- Closes the top of a boat's sonar well and carries the sonar head below and its interface unit above, 12 kg together.
- Datum: the well's centre; y aft.
- Held by eight M5 studs at (±105, ±70) and (±50, ±125), on spacers 10 mm across and 2 mm high, which set the squeeze of a 3 mm sponge seal, round an opening of 180 x 220.
- The head hangs on four pillars with 10 mm spigots at (±50, -95) and (±50, 85). It must return to the same heading after removal, without jamming.
- Interface unit: M4 screws at (±96, -45) and (±96, 25).
- The sonar cable passes an M32 x 1.5 gland at (0, 88).
- If the boat lands on a stone, the head pushes up with 800 N.
- Salt spray.
- 150 a year.

The 800 N case does not set the thickness. Taken across the width only, 400 N a side acts on the 55 mm between pillars and studs: 22,000 N mm. A 5 mm plate with 238 mm of metal left between the holes has a modulus of 992 mm³, so it sees 22 MPa. Strength is ample; the thickness serves stiffness and gives the gland and the M4 screws some thread.

It is 6061 aluminium, laser cut to 222 x 270 with the precise holes finished afterwards, and anodised against salt.

For the heading, only two pillars locate. The port fore one has a 10 mm reamed hole. The port aft one has a slot 10.2 wide and 11.4 long, which fixes the angle over a 180 mm base and lets the spacing vary. The two starboard holes are 11 mm and locate nothing, so four pillars never fight each other.

The model, in CadQuery:

```python
"""Adapter plate."""

import cadquery as cq

CASE_EAR = 7
ADAPTER_SIZE, ADAPTER_THICK, ADAPTER_R = (222, 270), 5, 25
ADAPTER_BOLTS = ((105, -70), (105, 70), (50, -125), (50, 125))
PILLARS = ((50, -95), (50, 85))
PILLAR_SPIGOT = (10, 6)
PILLAR_SLOT, PILLAR_HOLE = (11.4, 10.2), 11  # the port pillars locate the head, in a reamed hole and a slot; the others are free
SONAR_GLAND = (32, 1.5)
SONAR_GLAND_Y = 88
INTERFACE_SIZE = (172, 150, 60)
INTERFACE_Y = -10
INTERFACE_SCREW_PITCH = 70
SIDES = (1, -1)  # port, starboard


def both_sides(points, about=(0, 0)):
    return [(about[0] + side * x, about[1] + y) for x, y in points for side in SIDES]


INTERFACE_EARS = [(INTERFACE_SIZE[0] / 2 + CASE_EAR + 3, side * INTERFACE_SCREW_PITCH / 2) for side in SIDES]
INTERFACE_FIXINGS = both_sides(INTERFACE_EARS, (0, INTERFACE_Y))

plate = (
    cq.Workplane("XY")
    .box(*ADAPTER_SIZE, ADAPTER_THICK, centered=(True, True, False))
    .edges("|Z")
    .fillet(ADAPTER_R)
    .workplane(offset=ADAPTER_THICK, origin=(0, 0, 0))
    .tag("top")
    .pushPoints([PILLARS[1]])
    .slot2D(*PILLAR_SLOT, angle=90)
    .cutThruAll()
    .workplaneFromTagged("top")
    .pushPoints([PILLARS[0]])
    .hole(PILLAR_SPIGOT[0])
    .workplaneFromTagged("top")
    .pushPoints([(-x, y) for x, y in PILLARS])
    .hole(PILLAR_HOLE)
    .workplaneFromTagged("top")
    .pushPoints(both_sides(ADAPTER_BOLTS))
    .hole(5.5)
    .workplaneFromTagged("top")
    .pushPoints(INTERFACE_FIXINGS)
    .hole(4)
    .workplaneFromTagged("top")
    .pushPoints([(0, SONAR_GLAND_Y)])
    .hole(SONAR_GLAND[0])  # M32 x 1.5: the head's plug passes when the gland's split insert is out
)

result = plate
```
